A blade fuse has to stay put on a battery's lid, inside a cartridge with two such fuses; we need 100,000 fixings a year.

The fuse is nylon, 6 g and 8.9 mm thick. Its flat back is 26 mm wide and 18.6 mm long, and ends in a step at the closed end. The lid is ABS. It faces a steel wall or the next battery, and that channel can shrink to 10 mm.

Part of the fuse lies over the lid's vent cover, 140 x 20 mm, whose seam must stay open for nearly all its length. After the fuse is fixed, two receptacles are pushed onto its blades one by one, with up to 80 N along the lid. Up to 40 °C, five years.

The channel leaves 10 − 8.9 = 1.1 mm for whatever holds the fuse, so a clip or bracket is out. A double-sided acrylic foam pad 0.5 mm thick leaves 0.6 mm of air.

It is 19 mm square. Pushing on a receptacle loads it with 80 / 361 = 0.22 MPa in shear on average, about half of what such foam usually holds for a short time. But each blade lies 8 mm off the pad's middle, which brings a corner to nearly 0.6 MPa, so the fuse has to be steadied by hand meanwhile. A smaller pad would make this worse, and a long strip would seal more of the vent cover; this one crosses only about 19 mm of a seam some 320 mm round.

Along the fuse it laps the step by 0.7 mm, which does no harm. The corners are rounded by 1 mm, and a steel-rule die cuts it.

The model, in CadQuery:

```python
"""Fuse pad."""

import cadquery as cq

PATCH_R = 1
PAD = 19
PAD_T = 0.5
width = PAD
length = PAD
thickness = PAD_T

result = (
    cq.Workplane("XY")
    .rect(width, length)
    .extrude(thickness)
    .edges("|Z")
    .fillet(PATCH_R)
)
```
